Main floor of a drone's frame. Datum: centre, nose -y; mm. 50 a year.

- Arm mounts: origins (±167,0), (±138,±131), the latter 64° to x; M3 at 30.5 and 38.5 inward, ±23 across. Each pulls outward with 640 N in-plane.
- Tether eye M6 (0,0), 220 N down.
- Legs: M4 pairs 19 apart, 8 inward of (±103,97) at 43° to x and (±103,-95) at 39.5°.
- Leg doublers, 2 thick, bonded underneath: take each leg's root moment to its corner mount, and hold the M3 nuts of that mount's inner foot, (±104,±113.7) and (±100.5,±106.5).
- Platform: M5 (±81.5,-147), (±75,-126); M3 midway.
- Heat sink 140 x 112 at (0,-14), M3 126 x 102; fins hang through, x ±12 to ±62, 88 long.
- Parachute, 92 across, (0,106): M3 (±43.3,81/131).
- Battery: housing M3 (±69,56), (±61,132); connector 24 x 12 (-52,66.5), M3 ±17.
- Inlet board M3 102 x 25 at (21,170.5); tether socket M16 (-50,178).
- Units M3: (±40,-138), (±92,25/67), (-94,3), (-114,-15).
- Hull M4 (±134,0); clip M4 (64.5,106).
- Cable grommets 14: (±90,-36), (97,2).
- Web tabs 10 x 1.2: y -104.5, x ±9/±84; y 48, x 0/±58/±126; x ±135, y ±37.5/±65.5.

The arms load this plate along its plane: 640 N over a 54 mm wide mount and 1.5 mm of thickness is only 8 MPa. So 1.5 mm of 6061 is enough where webs and, at the legs, doublers stiffen it, and the many holes decide the process. A laser cuts them all in one set-up, without tooling, and the blank is then anodised all over.

The outline, about 300 x 357 mm, ends just past each mount's feet and narrows to a tail for the inlet board and tether socket.

Most screws hold in clinch nuts pressed into the plate, whose holes are 4.2 mm for M3 and 5.4 for M4. Thin sheet can't hold a thread.

Two windows of 52 x 90 mm let the fins through. The parachute stands on the rim of an 83 mm opening, and further windows at nose and tail save mass. Slots for the web tabs have 0.2 mm of play at each face for glue.

CAD program (CadQuery, mm):

```python
"""Lower plate."""

import math
import cadquery as cq

CLEAR = {3: 3.4, 4: 4.5, 5: 5.5, 6: 6.6}  # clearance holes, ISO 273
PRINT_GAP = 0.3
SIDE_SCREW = (134, 0)
PLATE_T = 1.5
PORT_THREAD = 16
SWITCH_AT = (97, 2)
SIDE_ROOT, CORNER_ROOT, CORNER_HEADING = 167, (138, 131), 64
LEG_TOP = (103, 96)
LEG_SHIFT = 1
FRONT_LEG_HEADING, REAR_LEG_HEADING = 39.5, 43
LEG_SCREWS = [(-8, 9.5), (-8, -9.5)]
HARD_AT, HARD_HEADING, HARD_BOLT_X = (81.5, -147), 107, (0, 22)
TETHER_AT = (-50, 178)
MOUNT_BOLT_X, FOOT_BOLT_Y = (-30.5, -38.5), 23
COVER_REAR = -25
CLINCH = {3: (4.2, 6.3, 1.5), 4: (5.4, 7.9, 2)}  # shank, body, height
BAY_SCREWS = [(69, 56), (61, 132)]
SINK_Y = -14
SINK_SCREWS = (126, 102)
FIN_FIRST = 13
FIN_PITCH = 8
FINS = 7
FIN_L = 88
INLET_AT = (21, 170.5)
INLET = (110, 32)
INLET_SCREWS = (102, 25)
CLIP_AT = (64.5, 106)
BATTERY_JACK = (-52, 66.5)
JACK_BODY = (24, 12)
JACK_SCREWS = 34
CHUTE_Y = 106
CHUTE_BOLT_R = 50
CHUTE_WINDOW = 83
RESISTOR_AT = (-104, -6)
RESISTOR_SCREWS = [(10, 9), (-10, -9)]
UNIT_NOTCH = 8
COMPUTER = ((0, -138), (88, 56, 18))
REGULATOR = ((92, 46), (34, 50, 13))
CHARGER = ((-92, 46), (30, 50, 13))
GROMMETS, GROMMET_D = [(90, -36), (-90, -36), SWITCH_AT], 14
PLATE_WINDOWS = [(6, -99, 74, -85, 6), (48, -158, 66, -114, 8)]
NOSE_WINDOW, INLET_WINDOW = (-33, -159, 33, -114, 8), (-23, 158, 65, 181, 6)
WEB_T = 1.2
WEB_TAB = 10
WEB_PLAY = 0.2
SIDE_WEB_AT = (135, 51.5)
FRONT_WEB_Y = -104.5
REAR_WEB_Y = 48
SIDE_WEB_TABS, FRONT_WEB_TABS, REAR_WEB_TABS = [14], [9, 84], [0, 58, 126]  # to each side


def polar(radius, angle):
    return radius * math.cos(math.radians(angle)), radius * math.sin(math.radians(angle))


def both_sides(points):
    return [(side * x, *rest) for x, *rest in points for side in (1, -1)]


def outline(corners):
    """A closed profile through corners (x, y, radius)."""
    points = [cq.Vector(x, y) for x, y, _ in corners]
    runs = []
    for k, point in enumerate(points):
        into = (point - points[k - 1]).normalized()
        out = (points[(k + 1) % len(points)] - point).normalized()
        reach = corners[k][2] * math.tan(into.getAngle(out) / 2)
        runs.append((point - into * reach, point + out * reach))
    profile = cq.Workplane("XY").moveTo(runs[-1][1].x, runs[-1][1].y)
    for start, end in runs:
        profile = profile.lineTo(start.x, start.y).tangentArcPoint((end.x, end.y), relative=False)
    return profile.close()


def oblong(x0, y0, x1, y1, radius):
    return (
        cq.Workplane("XY", origin=((x0 + x1) / 2, (y0 + y1) / 2, 0))
        .rect(x1 - x0, y1 - y0)
        .extrude(PLATE_T)
        .edges("|Z")
        .fillet(radius)
    )


CORNER_X, CORNER_Y = CORNER_ROOT
MOUNTS = [cq.Location((x, y, 0), (0, 0, heading)) for x, y, heading in (
    (SIDE_ROOT, 0, 0), (CORNER_X, CORNER_Y, CORNER_HEADING), (-CORNER_X, CORNER_Y, 180 - CORNER_HEADING),
    (-SIDE_ROOT, 0, 180), (-CORNER_X, -CORNER_Y, 180 + CORNER_HEADING), (CORNER_X, -CORNER_Y, -CORNER_HEADING))]
LEG_SEATS = [cq.Location((sx * LEG_TOP[0], LEG_SHIFT + sy * LEG_TOP[1], 0), (0, 0, heading)) for sx, sy, heading in (
    (1, 1, REAR_LEG_HEADING), (-1, 1, 180 - REAR_LEG_HEADING), (-1, -1, 180 + FRONT_LEG_HEADING), (1, -1, -FRONT_LEG_HEADING))]


def spot(place, x=0, y=0):
    return (place * cq.Location((x, y, 0))).toTuple()[0][:2]


def unit_screws(unit):
    (x, y), (wide, long, _) = unit
    reach = (max(wide, long) - UNIT_NOTCH) / 2
    return [(x + s * reach, y) if wide > long else (x, y + s * reach) for s in (1, -1)]


def grid(size, centre=(0, 0)):
    return [(centre[0] + sx * size[0] / 2, centre[1] + sy * size[1] / 2) for sx in (1, -1) for sy in (1, -1)]


def with_mirror(windows):
    return [w for x0, y0, x1, y1, r in windows for w in ((x0, y0, x1, y1, r), (-x1, y0, -x0, y1, r))]


MOUNT_FEET = [(x, s * FOOT_BOLT_Y) for x in MOUNT_BOLT_X for s in (1, -1)]
MOUNT_BOLTS = [spot(mount, *at) for mount in MOUNTS for at in MOUNT_FEET]
HARD_POINTS = [cq.Location((side * HARD_AT[0], HARD_AT[1], 0), (0, 0, 90 + side * (HARD_HEADING - 90))) for side in (1, -1)]
TRESTLE_BOLTS = [spot(HARD_POINTS[0], x) for x in HARD_BOLT_X]
HARD_FOOT_X = sum(HARD_BOLT_X) / 2
HARD_FEET = [spot(point, HARD_FOOT_X) for point in HARD_POINTS]
LEG_BOLTS = [spot(seat, *at) for seat in LEG_SEATS for at in LEG_SCREWS]
LEG_MOUNTS = [(MOUNTS[1], 1), (MOUNTS[2], -1), (MOUNTS[4], 1), (MOUNTS[5], -1)]
DOUBLER_BOLTS = [spot(mount, x, side * FOOT_BOLT_Y) for mount, side in LEG_MOUNTS for x in MOUNT_BOLT_X]
SINK_BOLTS = grid(SINK_SCREWS, (0, SINK_Y))
CHUTE_EARS = grid(polar(2 * CHUTE_BOLT_R, 30))
CHUTE_SCREWS = [(x, CHUTE_Y + y) for x, y in CHUTE_EARS]
JACK_BOLTS = [(BATTERY_JACK[0] + s * JACK_SCREWS / 2, BATTERY_JACK[1]) for s in (1, -1)]
INLET_BOLTS, RESISTOR_BOLTS = grid(INLET_SCREWS, INLET_AT), [(RESISTOR_AT[0] + x, RESISTOR_AT[1] + y) for x, y in RESISTOR_SCREWS]
LOWER_UNIT_BOLTS = unit_screws(COMPUTER) + unit_screws(REGULATOR) + unit_screws(CHARGER) + RESISTOR_BOLTS
LOWER_NUTS = ([at for at in MOUNT_BOLTS if at not in DOUBLER_BOLTS]
              + SINK_BOLTS + INLET_BOLTS + JACK_BOLTS + CHUTE_SCREWS + LOWER_UNIT_BOLTS)  # M3, under the lower plate
LAST_FIN = FIN_FIRST + (FINS - 1) * FIN_PITCH


def frame_side():
    """The right edge of both frame plates, past the three arm mounts."""
    edge, half = COVER_REAR - PRINT_GAP, FOOT_BOLT_Y + 4.5
    inner, outer = (spot(MOUNTS[1], edge, s * half) for s in (1, -1))
    rear = [(SIDE_ROOT + edge, outer[1] - 20, 10), (*outer, 3), (*inner, 3)]
    return [(x, -y, r) for x, y, r in rear[::-1]] + rear


def tab_places(row):
    return sorted({side * x for x in row for side in (1, -1)})


SIDE_SLOTS = [(x, y + tab) for x, y in grid([2 * side for side in SIDE_WEB_AT]) for tab in tab_places(SIDE_WEB_TABS)]
CROSS_SLOTS = ([(x, FRONT_WEB_Y) for x in tab_places(FRONT_WEB_TABS)]
               + [(x, REAR_WEB_Y) for x in tab_places(REAR_WEB_TABS)])
SLOT_L, SLOT_W = WEB_TAB + WEB_PLAY, WEB_T + 2 * WEB_PLAY

tail, rear = INLET_AT[0] + INLET[0] / 2 + 1, INLET_AT[1] + INLET[1] / 2 + 2
side, left_tail = [(52, -168, 8), (90, -153, 6), (90, -126, 6), *frame_side(), (82, 128, 10)], TETHER_AT[0] - PORT_THREAD
edge = [*side, (tail, 150, 10), (tail, rear, 4), (left_tail, rear, 4), (left_tail, 150, 10), *((-x, y, r) for x, y, r in side[::-1])]
fins = (FIN_FIRST - 2, SINK_Y - FIN_L / 2 - 1, LAST_FIN + 2, SINK_Y + FIN_L / 2 + 1, 3)

plate = outline(edge).extrude(PLATE_T)
for window in with_mirror([fins, *PLATE_WINDOWS]) + [NOSE_WINDOW, INLET_WINDOW]:
    plate = plate.cut(oblong(*window))

jack = (
    cq.Workplane("XY", origin=(*BATTERY_JACK, 0))
    .rect(JACK_BODY[0] + 1, JACK_BODY[1] + 1)
    .extrude(PLATE_T)
    .edges("|Z")
    .fillet(1)
)
plate = (
    plate.cut(jack)
    .pushPoints(SIDE_SLOTS).rect(SLOT_W, SLOT_L).cutBlind(PLATE_T)
    .pushPoints(CROSS_SLOTS).rect(SLOT_L, SLOT_W).cutBlind(PLATE_T)
)

for at, d in ((LOWER_NUTS, CLINCH[3][0]), (both_sides([SIDE_SCREW]) + LEG_BOLTS + [CLIP_AT], CLINCH[4][0]),
              (both_sides(TRESTLE_BOLTS), CLEAR[5]), (both_sides(BAY_SCREWS) + HARD_FEET + DOUBLER_BOLTS, CLEAR[3]), ([(0, 0)], CLEAR[6]),
              (GROMMETS, GROMMET_D), ([TETHER_AT], PORT_THREAD + PRINT_GAP), ([(0, CHUTE_Y)], CHUTE_WINDOW)):
    plate = plate.pushPoints(at).circle(d / 2).cutBlind(PLATE_T)

result = plate
```
